Two struts steady the tail boom of a small helicopter. I need the piece that joins them to the boom tube.

The tube is aluminium, 45 mm outside with a 2 mm wall, taken as drawn. A drive belt runs inside it, so nothing may stand into the bore. The struts come from ahead and below. Their ends are flat, 21 mm wide, with a 5.5 mm hole, and stand upright and parallel with 53 mm between them. The holes lie 22.5 mm below the tube's axis. Each strut pushes or pulls with up to 700 N, reversing as the boom shakes.

A fairing leaves 40 mm to each side of the axis and 60 mm below it. Inside it the tail's push rod, 10 mm thick, runs along under the tube, with its centre 39 mm below the axis. The place along the tube must not shift in service. Weather as outdoors; 40 a year.

The strut ends are flat and 53 mm apart, so I want a ring with two flat cheeks at that width. It is milled from 12 mm 6061-T6 plate. The upper half follows the tube, 3.85 mm thick. Below, the sides run straight down to a flat foot 29 mm under the axis, which gives the struts' screws solid metal beside the tube. The foot stays 5 mm above the push rod.

Each cheek has an M5 thread 10 mm deep, two diameters. It lies 22.5 mm below the axis and ends before it reaches the bore.

A clamp would need a slit and screws, and could creep under a load that reverses. I bond the ring on instead. The bore is 45.3 mm, which takes a drawn tube as it comes and leaves room for epoxy. Both struts pulling together make 1,400 N on 45 x 3.14 x 12 = 1,700 mm², or 0.8 MPa on average. They pull 22.5 mm below the axis, and that moment, 31.5 N m, adds up to 31,500 / (3.14 x 22.5² x 12) = 1.7 MPa at the bottom of the ring. A structural epoxy paste shears at 15 MPa or more, so 2.5 MPa leaves it room for a load that reverses. A 3.1 mm hole in one side takes a short pin that fixes the place on the tube.

The model, in CadQuery:

```python
"""Strut collar. The tube's axis is z, from the ring's front face aft; x points to the right and y up."""

import cadquery as cq

PITCH = {3: 0.5, 4: 0.7, 5: 0.8, 6: 1, 8: 1.25, 10: 1}  # ISO metric coarse, but for M10 x 1
BOOM_Z = 545
BOOM_D = 45
STRUT_HEAD = (-820, 522.5)
BOOM_PLAY = 0.3
RING_T = 12
CASE_D = 53
SIDES = (-1, 1)  # left, right


def side_hole(side, y, d, depth):
    """A drill that enters the collar's left or right side, halfway along the ring."""
    mouth = (side * CASE_D / 2, y, RING_T / 2)
    return cq.Workplane("YZ", origin=mouth).circle(d / 2).extrude(-side * depth)


def tapped(side, y, d, depth):
    """Blind threads, drilled three pitches deeper."""
    return side_hole(side, y, d, depth).union(side_hole(side, y, d - PITCH[d], depth + 3 * PITCH[d]))


collar = (
    cq.Workplane("XY")
    .moveTo(CASE_D / 2, 0)
    .threePointArc((0, CASE_D / 2), (-CASE_D / 2, 0))
    .lineTo(-CASE_D / 2, -29)
    .lineTo(CASE_D / 2, -29)
    .close()
    .extrude(RING_T)
    .edges("|Z")
    .edges("<Y")
    .fillet(3)
    .faces(">Z")
    .workplane(origin=(0, 0, 0))
    .hole(BOOM_D + BOOM_PLAY)
)

collar = collar.cut(side_hole(-1, 0, 3.1, 10))
for side in SIDES:
    collar = collar.cut(tapped(side, STRUT_HEAD[1] - BOOM_Z, 5, 10))

result = collar
```
